- Closes the magnetic circuit behind the magnets of a small outrunner motor and holds them in at speed.
- Fourteen magnets of 0.47 g stand inside it, poles alternating, centred at 12.2 mm radius. Their outer faces are at 13.18 mm radius and are glued.
- Heights are above the motor's foot: magnets from 5.5 to 12.5 mm.
- An aluminium bell carries the ring on a 26.44 mm spigot with a 0.9 mm wall, from 11 mm up to a shoulder at 14.2 mm. The spigot's lowest 1.5 mm is a comb, whose teeth stand between the magnets. The bell is 28.5 mm outside.
- A dab of balancing putty needs a place just below the magnets.
- Motor wires pass beneath, up to 2.5 mm height.
- 30,000 rpm, outdoors, 80,000 a year.

Flux has to pass from each magnet to its neighbours, so the ring must be magnetic steel. S235 tube is cheap and close to size, and one chucking turns the bore, the outside and the seat face. Paint keeps rust off the outside and the lower face. The bore and the seat face stay bare, since a coat of only 0.02 mm would fill the glue's gap and double the press; glue wiped over the rest of the bore keeps rust off there.

The bore is 26.4 mm: a 0.04 mm press on the spigot, and 0.02 mm a side for glue behind the magnets. The outside is 28.5 mm, flush with the bell, which leaves a 1.05 mm wall.

At speed each magnet pushes out with 0.00047 x 3,142² x 0.0122 = 57 N. Fourteen of them put 14 x 57 / 2π = 127 N of tension in the wall, or 13 MPa over 1.05 x 9.6 mm. The ring's own spin adds about 15 MPa and the press about 70. That is far below the steel's 235 MPa.

It runs from 4.6 to 14.2 mm height. The 0.9 mm below the magnets takes the putty, and the wires stay clear. Chamfers lead it onto the spigot.

The part in FreeCAD (millimetres):

```python
"""Rotor flux ring."""

import FreeCAD as App
import Part
from FreeCAD import Vector

MOTOR_D = 28.5
STATOR_D = 22
AIR_GAP = 0.2
MAGNET_T = 2
RING_BORE = STATOR_D + 2 * (AIR_GAP + MAGNET_T)
RING_Z = 4.6
RING_TOP = 14.2
LEAD_IN = 0.3


def turned(profile):
    """A half section (radius, z), ready to be revolved about z."""
    points = [Vector(r, 0, z) for r, z in profile]
    return Part.Face(Part.makePolygon(points + points[:1]))


bore, edge = RING_BORE / 2, LEAD_IN / 2
ring = turned([(bore, RING_Z + edge), (bore + edge, RING_Z), (MOTOR_D / 2 - LEAD_IN, RING_Z), (MOTOR_D / 2, RING_Z + LEAD_IN), (MOTOR_D / 2, RING_TOP),
               (bore + edge, RING_TOP), (bore, RING_TOP - LEAD_IN)]).revolve(Vector(0, 0, 0), Vector(0, 0, 1), 360)

result = ring
Part.show(result)
```
